Please design the hollow shaft of a joint motor. Distances are from its gear end.

- 0 to 19: the gear's cam, bore 35, with a flat 16.8 from the axis
- 40.5 to 44.5: lip seal on Ø40
- 45 to 52 and 94.5 to 101.5: ball bearings, bore 40
- 59.5 to 87.5: magnet rotor, bore 43, bonded
- from 102.7: brake washers, bore 38 with flats 36 apart, pressed together by a spring
- 109.5: retaining ring for Ø38, 1.75 thick
- from 111.25: sensor ring, bore 38, set screw at 113.1

A Ø25 tube passes through the middle and turns slowly. Its bearing, Ø32 × 4, sits inside the shaft at 102.7. Motor torque peaks at 4.7 Nm, the brake slips at 4.8 Nm, and speed is 2,020 rpm. There is grease at the gear end. Yearly need: 6,000.

Everything slides on from one end or the other, so the diameters fall both ways from a Ø46 collar between front bearing and rotor. Cam, seal and front bearing come from the gear end, the rest from the tail.

I turn it from 42CrMo4 tube, since a Ø29 bore through solid bar would be waste. The seal's track is induction-hardened, and the seats are ground: 35.02 and 40.01 for press fits, 42.94 to leave 0.06 mm for the rotor's adhesive. One flat drives the cam. Two flats on the tail keep the washers from turning and give the set screw its seat.

At the tail's shoulder a groove 1 mm wide removes the corner radius, so that the first washer lies flat. The inner bearing's seat is 31.98, a press fit. The thinnest wall, 1.9 mm, is under the retaining ring's groove, past the washers, so the brake's torque doesn't go through it.

CAD program (CadQuery, mm):

```python
"""Large motor shaft. The flat on the nose drives the gear; the two on the tail hold the friction washers and take the encoder's set screw.
The gear end, from which the brief measures, lies at z = 11."""

import cadquery as cq

PLAY = 0.04
GLUE_GAP = 0.06
PRESS = 0.02
LEAD_IN = 0.5
BEARING_W, TUBE_BEARING_W, SEAL_W = 7, 4, 4
CARRIER_SPIGOT = 2.5
STAR_T = 2
WASHER_T = 1.6
DISC_SPARE = 0.35
SHIM_T = 0.6
TAIL_RELIEF = (1, 0.25)
TAIL_STEP = 5.7
SHAFT_END = 17.3
STAR_Z = TAIL_STEP + WASHER_T


class Large:
    """One of the three joint modules. z runs from the housing's output face toward the cap, +x along its branch."""

    flange_z = 6
    spline_t = 14
    race_t = 30  # outer ring and brim
    stator = (115, 70, 26, 7, 8.5)  # outside, bore, stack, end turns, stack above the front bearing
    bearing = (6808, 40, 52)  # number, bore, outside
    nose_d = 35
    rotor_seat_d = 43
    tail_d = 38
    tail_flat = 1
    shaft_bore = 29
    disc = (44.5, 0.65, 1.45, 330)  # the brake's spring: outside, thickness, free height, newtons as fitted
    clip = (36, 1.75, 5.8, 4.2, 2.5, 50.2)  # DIN 471: groove, thickness, lug, back, hole, clear diameter
    tube_bearing = (6705, 32)  # number, outside

    race_z = flange_z + spline_t + 0.5
    floor_z = race_z + race_t
    wave_z = flange_z + 1
    wave_top = wave_z + spline_t + 9
    front_z = floor_z + 5.5
    stack_z = front_z + BEARING_W + stator[4]
    stator_top = stack_z + stator[2] + stator[3]
    sleeve_z = stator_top + 1 + CARRIER_SPIGOT
    rear_z = sleeve_z - CARRIER_SPIGOT
    shim_z = STAR_Z + STAR_T + WASHER_T + disc[1] + DISC_SPARE
    clip_z = shim_z + SHIM_T


def outline(corners):
    """The points of a closed outline. A corner is (x, y) or (x, y, chamfer)."""
    points = []
    for before, (x, y, *leg), after in zip(corners[-1:] + corners[:-1], corners, corners[1:] + corners[:1]):
        here = cq.Vector(x, y)
        if leg:
            points += [here + (cq.Vector(*p[:2]) - here).normalized() * leg[0] for p in (before, after)]
        else:
            points.append(here)
    return [(p.x, p.y) for p in points]


def shaft_seats(s):
    """Ground seats as (diameter, from, to): wave generator, front bearing and seal, rotor, rear bearing."""
    journal = s.bearing[1] + PRESS / 2
    return [(s.nose_d + PRESS, s.wave_z + SEAL_W, s.wave_top), (journal, s.wave_top, s.front_z + BEARING_W),
            (s.rotor_seat_d - GLUE_GAP, s.stack_z - 1, s.rear_z), (journal, s.rear_z, s.sleeve_z + TAIL_STEP)]


def shaft_profile(s):
    (nose, z0, z1), (journal, _, z2), (rotor, z3, z4), (_, _, z5) = [(d / 2, a, b) for d, a, b in shaft_seats(s)]
    bore, collar, tail, top = s.shaft_bore / 2, s.rotor_seat_d / 2, (s.tail_d - PLAY) / 2, s.sleeve_z + SHAFT_END
    seat, mouth = (s.tube_bearing[1] - PRESS) / 2, z5 + TUBE_BEARING_W + 0.5
    return [(bore, z0, 0.3), (nose, z0, LEAD_IN), (nose, z1), (journal, z1, 0.8), (journal, z2), (collar, z2), (collar, z2 + 1), (collar + 1.5, z2 + 2), (collar + 1.5, z3),
            (rotor, z3), (rotor, z4, 0.3), (journal, z4), (journal, z5 - 0.6), (journal - 0.1, z5), (tail, z5), (tail, top, 0.3),
            (seat + 0.1, top, 0.2), (seat + 0.1, mouth + 0.5), (seat, mouth), (seat, z5), (bore, z5)]


def clip_groove(s):
    """DIN 471: diameter, from, to."""
    return s.clip[0], s.sleeve_z + s.clip_z - 0.1, s.sleeve_z + s.clip_z + s.clip[1]


def tail_relief(s):
    """At the tail's shoulder, so that the first friction washer lies flat on it: diameter, from, to."""
    width, depth = TAIL_RELIEF
    return s.tail_d - 2 * depth, s.sleeve_z + TAIL_STEP, s.sleeve_z + TAIL_STEP + width


def nose_flat(s):
    return s.nose_d / 2 - 0.7


def tail_flat(s):
    return s.tail_d / 2 - s.tail_flat


s = Large

shaft = cq.Workplane("XZ").polyline(outline(shaft_profile(s))).close().revolve(360, (0, 0), (0, 1))

for d, z0, z1 in (tail_relief(s), clip_groove(s)):
    shaft = shaft.cut(cq.Workplane("XY", origin=(0, 0, z0)).circle(d / 2 + 3).circle(d / 2).extrude(z1 - z0))

shaft = shaft.cut(
    cq.Workplane("XY", origin=(nose_flat(s), 0, 0))
    .box(3, s.nose_d, s.wave_top - 1, centered=(False, True, False))
)

tail_cut = (
    cq.Workplane("XY", origin=(tail_flat(s), 0, s.sleeve_z + TAIL_STEP))
    .box(3, s.tail_d, SHAFT_END, centered=(False, True, False))
)
shaft = shaft.cut(tail_cut).cut(tail_cut.rotate((0, 0, 0), (0, 0, 1), 180))

result = shaft
```
